- Floor of a sealed motor-and-battery housing and roof of the pump under it, in a pool robot. 20,000 a year.
- Datum: shaft axis; z 0 at the pump's roof.
- Shaft 5 mm: bearing 5 × 16 × 5 from z 13.5, two lip seals 5 × 13 × 5 below it.
- A pump rotor turns round the axis, hub bore 12.4, z −2.5 to −0.3. Impeller below −3.2.
- Lid: flat rim at z 5.3, 82 × 148 inside; 3 mm O-ring on a line 87 × 153, corners 16.5; sixteen 2.9 mm screws 7.5 outside it.
- Motor bridge at z 14: locating points (±34, −6.5), screws (±34, −42), (±34, 2). It holds the upper bearing.
- Pump casing: screws (±58.5, ±47), 3.6 mm pegs (±59.3, 8).
- Ducts 41 wide; roofs rise from z 0 at y ±83 to 15.7 at ±116, and end under the rim of the robot's dome, which stands at z 18 and reaches y ±126.8.
- Two M4 water sensors at (±30, −62).
- Aluminium motor cradle, foot 76 × 80 round (0, −30): 11 W must reach the water.
- Battery pack, 69 × 56, lies on the floor round (0, 41.5).
- 20 kPa outside.

This piece joins seal, bearing, ducts and heat path, so I mould it whole in ABS, with a 3 mm floor.

Round the edge the floor is raised by 2.3 mm, and the O-ring's groove, 4 mm wide, is sunk to that depth. The 3 mm cord is squeezed by 23% and the floor under it stays full. A lip inside the groove locates the lid.

A central tower, 21 mm across, takes both seals and the bearing. The moulding leaves stock in these seats, and they are bored in line afterwards, located from the two bridge pegs. So the lower bearing lines up with the upper one, and its seat can be 15.94 mm, a light press fit. Under the tower a 12 mm spigot carries the rotor with 0.4 mm of play.

The motor cradle lies in a bed 1 mm deep, which leaves 2 mm of plastic to the moving water. Two tongues run up as duct roofs. The mould's parting follows the underside, so neither tongue needs a slide.

CAD program (build123d, mm):

```python
"""Motor base. The pump's roof, z 0 in the brief, is at z 138 here."""

from functools import cache
from math import atan2, cos, degrees, hypot, radians, sin, tan
from build123d import *

WALL = 3  # the floor
SKIN = 2.5  # the bridge's feet, which the pegs pass through
DOME = [
    (167, 126.5, [(21.5, 123.5), (46, 109), (82, 83), (107, 45), (116, 0)]),
    (195, 95, [(32, 90), (50, 79), (68, 64), (87, 36), (94, 0)]),
    (234, 50, [(48, 31), (53, 26), (58, 19), (62, 10), (63, 0)]),
]
BIG = dict(d=3.5, pilot=2.8, boss=7, clear=3.9)
SMALL = dict(d=2.9, pilot=2.3, boss=6, clear=3.3)
PUMP_ROOF_Z = 138
HUB_Z = (124, 134.8)
DUCT_X, RAMP = 20.5, (83, 116)
OUTLET_Z = 141.5, 153.7
SPIGOT_D, SPIGOT_Z = 12, HUB_Z[1] + 0.5  # the volute rotor turns on it
CASING_SCREWS = [(sx * 58.5, sy * 47) for sx in (-1, 1) for sy in (-1, 1)]
CASING_PEGS, CASING_PEG_D = [(s * 59.3, 8) for s in (-1, 1)], 3.6  # the power unit goes on them one way only
BASE_Z = PUMP_ROOF_Z + WALL
SEAL_LINE = (43.5, 76.5)
SEAL_R = 16.5
GROOVE = (4, 2.3)
LID_Z = BASE_Z + GROOVE[1]
SCREW_LINE = 7.5  # the lid's screws stand this far outside the O-ring
LID_STATIONS = [(SEAL_LINE[0], 16, 0), (SEAL_LINE[0], 42, 0), (SEAL_LINE[0] - 1, 65.6, 20), (28, SEAL_LINE[1], 88)]  # x, y on the O-ring, and the way out
BEARING, SEAL = (5, 16, 5), (5, 13, 5)  # 625 ball bearing; lip seal
BEARING_Z, BEARING_SEAT = (151.5, 195), BEARING[1] - 0.06  # tight in plastic to 65 C
SEAT_LEAD, SHOULDER_D = 0.6, 13.9  # lead-in of both bearing seats; bore of the lower one's shoulder, which leads the seals in
BRIDGE_Z = 152
BRIDGE_X = 34
BRIDGE_SCREWS = [(s * BRIDGE_X, y) for s in (-1, 1) for y in (-42, 2)]
BRIDGE_PEGS, BRIDGE_PEG_D = [(s * BRIDGE_X, -6.5) for s in (-1, 1)], 4  # both bearing seats are bored from them
SINK = [(22, -70), (22, -49), (28.5, -49), (28.5, -36.5), (38, -36.5), (38, -11.5), (28.5, -11.5), (28.5, 10), (12, 10), (12, -12)]  # half of the heat sink's foot
SINK_BED = BASE_Z - 1
CELL_D, PACK_L, PACK_Y = 18.6, 69, 41.5  # 18650 cells in their sleeve
ELECTRODES = [(-30, -62), (30, -62)]
ELECTRODE_GLAND = (7, 0.95)
SIGNS = [(1, 1), (-1, 1), (-1, -1), (1, -1)]
SIDES = [Rot(0, 0, 0), Rot(0, 0, 180)]


def rect(half_x, half_y, x=0, y=0):
    return [(x - half_x, y - half_y), (x + half_x, y - half_y), (x + half_x, y + half_y), (x - half_x, y + half_y)]


def span(x0, x1, y0, y1):
    return [(x0, y0), (x1, y0), (x1, y1), (x0, y1)]


def outline(points, r=0, grow=0, z=0):
    """A polygon, given anticlockwise, moved outward by grow, with corners of radius r (one, or one each)."""
    corners, edges = [], []
    for i, point in enumerate(points):
        here = Vector(*point, z)
        come, go = (here - Vector(*points[i - 1], z)).normalized(), (Vector(*points[(i + 1) % len(points)], z) - here).normalized()
        turn = atan2(come.cross(go).Z, come.dot(go))
        out = Vector(come.Y + go.Y, -come.X - go.X).normalized()
        here += out * (grow / cos(turn / 2))
        radius = r[i] if isinstance(r, list) else r
        radius = radius and max(radius + (grow if turn > 0 else -grow), 0.3)
        back = radius * abs(tan(turn / 2))
        corners.append((here - come * back, here - out * (back * tan(turn / 4)), here + go * back, radius))
    for before, (start, middle, end, radius) in zip(corners[-1:] + corners, corners):
        edges.append(Edge.make_line(before[2], start))
        if radius:
            edges.append(Edge.make_three_point_arc(start, middle, end))
    return Wire(edges)


def prism(points, z0, z1, draft=1, r=0, grow=0):
    """That outline at z0, narrowing toward z1 by the draft angle."""
    return Solid.make_loft([outline(points, r, grow, z0), outline(points, r, grow - tan(radians(draft)) * abs(z1 - z0), z1)], ruled=True)


def post(at, d, root, tip, draft=0.6):
    """A boss or core pin along z, d across at its tip."""
    plane = Plane((*at, root), z_dir=(0, 0, tip - root))
    if not draft:
        return Solid.make_cylinder(d / 2, abs(tip - root), plane)
    return Solid.make_cone(d / 2 + tan(radians(draft)) * abs(tip - root), d / 2, abs(tip - root), plane)


def peg(at, d, root, tip, draft=0.6):
    """A locating peg that stands up, with a lead-in."""
    return post(at, d, root, tip - 1, draft).fuse(Solid.make_cone(d / 2, d / 2 - 0.6, 1, Plane((*at, tip - 1))))


def pilot(at, screw, mouth, depth):
    """The cored hole for a thread-forming screw."""
    return post(at, screw["pilot"] - 0.01 * min(abs(depth), 10), mouth, mouth + depth)


def across(points, x0, x1, r=0, draft=0):
    """An outline in y and z, carried from x0 to x1."""
    return Plane.YZ * prism(points, x0, x1, draft, r)


def drawn_in(point, inset):
    return [v * (1 - inset / hypot(*point)) for v in point]


def dome_plan(row, inset=0, z=None):
    """A level section of the dome: an arc across each nose, and a curve round each side."""
    height, nose, side = row
    z, side = height if z is None else z, [drawn_in(p, inset) for p in side]
    (x, y), half = side[0], side + [(x, -y) for x, y in side[-2::-1]]
    sides = [Edge.make_spline([(s * a, s * b, z) for a, b in half]) for s in (1, -1)]
    noses = [Edge.make_three_point_arc((s * x, -s * y, z), (0, -s * (nose - inset), z), (-s * x, -s * y, z)) for s in (1, -1)]
    return Wire([sides[0], noses[0], sides[1], noses[1]])


def dome_band(z0, inset0, z1, inset1):
    return Solid.make_loft([dome_plan(DOME[0], inset0, z0), dome_plan(DOME[0], inset1, z1)], ruled=True)


def solid(builder):
    """The one solid that a builder has made."""
    (body,) = builder.part.solids()
    return body


LID_PLACES = [Pos(sx * x, sy * y) * Rot(0, 0, degrees(atan2(sy * sin(radians(out)), sx * cos(radians(out))))) for x, y, out in LID_STATIONS for sx, sy in SIGNS]
LID_SCREWS = [tuple((place * Pos(SCREW_LINE, 0)).position)[:2] for place in LID_PLACES]


def ramp(low, high, other, half=90):
    """All between the height other and a duct's face, which rises from low to high at both ends."""
    line = [(-140, high), (-RAMP[1], high), (-RAMP[0], low), (RAMP[0], low), (RAMP[1], high), (140, high)]
    points = line + [(140, other), (-140, other)]
    return across(points if other > low else points[::-1], -half, half)


def seal_ring(grow, z0, z1, draft=0):
    """The plan of the O-ring's line, moved out by grow."""
    return prism(rect(*SEAL_LINE), z0, z1, draft, SEAL_R, grow)


def sink_foot(z0, z1, draft, grow=0):
    radii = [2] * (len(SINK) - 1) + [11.5]
    return prism(SINK + [(-x, y) for x, y in SINK[::-1]], z0, z1, draft, radii + radii[::-1], grow)


TOWER_Z = BEARING_Z[0] + BEARING[2] + SEAT_LEAD


def lead_in(d, mouth, way):
    """A cone of 30 degrees into a bore on the z axis, d across at its mouth."""
    return post((0, 0), d - 3 * tan(radians(30)), mouth, mouth + 1.5 * way, 30)


@cache
def make_motor_base(stock=0):
    """The floor of the sealed unit, which is also the roof of the pump and of its ducts. stock: what is left for boring."""
    with BuildPart() as tongues:
        add(ramp(PUMP_ROOF_Z, OUTLET_Z[1], 165, DUCT_X + WALL))
        add(ramp(PUMP_ROOF_Z + 2.4, OUTLET_Z[1] + 2, 166), mode=Mode.SUBTRACT)
        add(dome_band(130, 1.4, 161, 1.9), mode=Mode.INTERSECT)
    with BuildPart() as land:
        add(seal_ring(4, BASE_Z, LID_Z))
        add([place * prism(span(3, SCREW_LINE + 3.4, -3.6, 3.6), BASE_Z, LID_Z, 0, [0, 3, 3, 0]) for place in LID_PLACES])
        add(seal_ring(-2.65, LID_Z, LID_Z + 2, 8))  # it leads the lid in and locates it
        add(seal_ring(-4.2, BASE_Z, LID_Z + 2, -1), mode=Mode.SUBTRACT)
    with BuildPart() as groove:
        add(seal_ring(GROOVE[0] / 2, BASE_Z, LID_Z))
        add(seal_ring(-GROOVE[0] / 2, BASE_Z, LID_Z), mode=Mode.SUBTRACT)
    with BuildPart() as base:
        add(prism(rect(64, 91), PUMP_ROOF_Z, BASE_Z, 1, 24))
        add([side * prism(span(-DUCT_X - WALL, DUCT_X + WALL, RAMP[0], 95), PUMP_ROOF_Z, BASE_Z, 0) for side in SIDES], mode=Mode.SUBTRACT)
        add([tongues.part, land.part])
        add(groove.part, mode=Mode.SUBTRACT)
        add(sink_foot(SINK_BED, BASE_Z + 0.5, -3, 0.2), mode=Mode.SUBTRACT)
        # Tower for two lip seals and the lower bearing, and under it the spigot of the volute rotor
        add([post((0, 0), BEARING[1] + 5, BASE_Z, TOWER_Z), post((0, 0), SPIGOT_D, PUMP_ROOF_Z, SPIGOT_Z + 0.4),
             post((0, 0), SPIGOT_D - 0.8, SPIGOT_Z + 0.4, SPIGOT_Z, 45)])
        add([post((0, 0), 7.5, BASE_Z, SPIGOT_Z), post((0, 0), SEAL[1] - stock, BEARING_Z[0], BASE_Z, 0.6 * bool(stock)),
             post((0, 0), BEARING_SEAT - stock, BEARING_Z[0], 165, 0)], mode=Mode.SUBTRACT)
        add([lead_in(SHOULDER_D, BEARING_Z[0], -1), lead_in(BEARING_SEAT + SEAT_LEAD * 1.15, TOWER_Z, -1)], mode=Mode.SUBTRACT)
        # Cradle of the pack, bosses of the bridge, and holes
        add([prism(rect(1, 16, s * (PACK_L / 2 + 1.2), PACK_Y), BASE_Z, BASE_Z + 12) for s in (-1, 1)])
        add([prism(rect(6, 0.9, sx * 20, PACK_Y + sy * (1.5 * CELL_D + 0.9)), BASE_Z, BASE_Z + 11) for sx, sy in SIGNS])
        add([post(at, BIG["boss"], BASE_Z, BRIDGE_Z) for at in BRIDGE_SCREWS])
        add([prism(span(x - 1, x + 1, y, y + 6), BASE_Z, BRIDGE_Z, 0.6) for x, y in BRIDGE_PEGS])
        add([shape for at in BRIDGE_PEGS for shape in (post(at, BRIDGE_PEG_D, BASE_Z, BRIDGE_Z), peg(at, BRIDGE_PEG_D, BRIDGE_Z, BRIDGE_Z + SKIN + 1, 0))])
        add([pilot(at, BIG, BRIDGE_Z, -11.2) for at in BRIDGE_SCREWS], mode=Mode.SUBTRACT)
        add([post(at, SMALL["clear"], LID_Z, PUMP_ROOF_Z, 1) for at in LID_SCREWS], mode=Mode.SUBTRACT)
        add([post(at, CASING_PEG_D + 0.2, PUMP_ROOF_Z, BASE_Z, 0) for at in CASING_PEGS], mode=Mode.SUBTRACT)
        add([post(at, 4.2, LID_Z, PUMP_ROOF_Z, 1) for at in ELECTRODES], mode=Mode.SUBTRACT)
        add([post(at, ELECTRODE_GLAND[0], PUMP_ROOF_Z, PUMP_ROOF_Z + ELECTRODE_GLAND[1]) for at in ELECTRODES], mode=Mode.SUBTRACT)
        add([post(at, BIG["clear"], PUMP_ROOF_Z, BASE_Z, 0) for at in CASING_SCREWS], mode=Mode.SUBTRACT)
    return solid(base)


result = make_motor_base()
```
